This part holds a weather mast upright on the plastic crown of a drone's hatch. Datum: its own seat on the crown.

The crown is flat over 72 mm, with a 29 mm hole; a thin foam gasket lies between, and its 27.6 mm hole grips the mast, which keeps water in the bore out of the hatch. Four M4 cap screws, heads 7 mm across, go down on a 50 mm circle into a metal ring under the skin. The mast is a 28 mm tube that passes right through. It has a 3.2 mm cross hole at 32 mm for an M3 × 40 bolt with a 4 mm nut, and 3.2 mm drain holes at 12 mm, a quarter turn round, which must stay open to the outside.

A hard landing pulls the sensor head sideways with 10 N, 542 mm up. Assume no help from the mast's lower end. It lives in sun and rain, −10 to 40 °C. Sixty are needed each year.

The moment is 10 N × 0.542 m = 5.4 N m, modest for a part this size. Acetal turns cleanly and takes up little water; it stays uncoated, so the sun calls for a UV-stabilised grade. Sixty a year is a comfortable bar job on a lathe.

A flange 62 mm across and 6 mm thick stays on the flat crown and spreads the load into the skin. Two screws take the pull: 5,400 ÷ (2 × 35.4) = 76 N each.

The sleeve is 40 mm high, bored 28.2 mm for a sliding fit on the mast. Its lower part is 42 mm across, which clears the screw heads by 0.5 mm. Above that it tapers to 34 mm, so the M3 × 40 bolt reaches its nut with 2 mm to spare. At the bolt hole the wall is 2.9 mm and the stress about 3 MPa.

Cross holes of 3.2 mm line up with the mast's: one pair for the bolt, one for the drains, above the flange so that water runs off outside.

The model, in CadQuery:

```python
"""Mast foot."""

import cadquery as cq

CLEAR_M4 = 4.5
PIN_HOLE = 3.2
DIAGONALS = (45, 135, 225, 315)
MAST_D = 28
MAST_BORE = MAST_D + 0.2
WEEP_Z = 12
FOOT_PCD, FOOT_PIN_Z = 50, 32
MAST_FOOT = [(32, 40), (34, 39), (34, 26), (42, 22), (42, 6), (60, 6), (62, 5), (62, 0)]


def turned_section(points):
    """Half the section of a turned piece, from diameters and heights."""
    return cq.Workplane("XZ").polyline([(d / 2, z) for d, z in points]).close()


top = MAST_FOOT[0][1]
foot = turned_section(
    [*MAST_FOOT, (MAST_BORE, 0), (MAST_BORE, top - 0.5), (MAST_BORE + 1, top)]
).revolve(360, (0, 0), (0, 1))

bolt_holes = (
    cq.Workplane("XY")
    .polarArray(FOOT_PCD / 2, DIAGONALS[0], 360, len(DIAGONALS))
    .circle(CLEAR_M4 / 2)
    .extrude(top)
)
pin_hole = (
    cq.Workplane("YZ", origin=(0, 0, FOOT_PIN_Z))
    .circle(PIN_HOLE / 2)
    .extrude(FOOT_PCD, both=True)
)
weep_hole = (
    cq.Workplane("XZ", origin=(0, 0, WEEP_Z))
    .circle(PIN_HOLE / 2)
    .extrude(FOOT_PCD, both=True)
)

result = foot.cut(bolt_holes).cut(pin_hole).cut(weep_hole)
```
